Design a small bracket that carries a suction cup's upright stem beside a flat cross plate on a press gripper. The stem is 18 mm in diameter and its axis stands 45 from the plate's face. The plate has two clearance holes for M6, one above the other and 16 apart, in line with the stem's axis. Count heights from the middle between these holes: the stem's elbow rests at +15, and the cup meets the panel at -113. In a fast lift the cup carries 98 N; in a hard stop the panel also pushes it with 83 N square to the plate. The stem must be adjustable in height. The place is oily. Each gripper has two, so 200 a year.

At worst, lift and stop add up: 98 x 0.045 + 83 x 0.113 = 13.8 N m tips the bracket on the plate. Its end face is 30 high and tips on its lower edge, with the screws 7 and 23 above that. The upper one takes the most: 13.8 x 0.023 / (0.007² + 0.023²) = about 550 N. That is little for M6.

A 60 x 30 x 30 block milled from 6061-T6 needs no weld or bend and keeps stem and end face square. Its end is flat, with two M6 threads 16 deep that stop well before the stem's bore.

The bore is reamed to 18.05, so the stem slides for adjustment. An M6 set screw through the nose, where 6 of metal remains, pushes it against the bore's far side. The nose corners are rounded by 4.

The part in CadQuery (millimetres):

```python
"""Cup bracket. Built about its stem; its end is screwed to the cross plate."""

import cadquery as cq

PITCH = {4: 0.7, 5: 0.8, 6: 1, 8: 1.25, 10: 1.5, 12: 1.75}
TAP_DRILL = {4: 3.3, 5: 4.2, 6: 5, 8: 6.8, 10: 8.5, 12: 10.2}
LEAD = 0.5  # lead-in chamfer

HOLDER = (30, 30)
BRACKET_X, BRACKET_NOSE, BRACKET_HOLES = 1140, 15, [(0, -8), (0, 8)]  # the inner flat cups hang on the cross plate
STEM = 18
CROSS_X = 1185


def tapped(places, size, deep):
    """A blind thread; the drill goes three pitches deeper."""
    return places.cboreHole(TAP_DRILL[size], size, deep, deep + 3 * PITCH[size])


STEM_BORE = STEM + 0.05

(wide, high), end = HOLDER, CROSS_X - BRACKET_X
bracket = (
    cq.Workplane("XY", origin=(-BRACKET_NOSE, 0, 0))
    .box(BRACKET_NOSE + end, wide, high, centered=(False, True, True))
    .faces(">Z").workplane(origin=(0, 0, 0)).hole(STEM_BORE)
    .faces(">Z").edges("%CIRCLE").chamfer(LEAD)
    .edges("|Z and <X").fillet(4)
    .faces("<X").workplane(origin=(0, 0, 0)).hole(6, BRACKET_NOSE)
)
bracket = tapped(bracket.faces(">X").workplane(origin=(0, 0, 0)).pushPoints(BRACKET_HOLES), 6, 16)

result = bracket
```
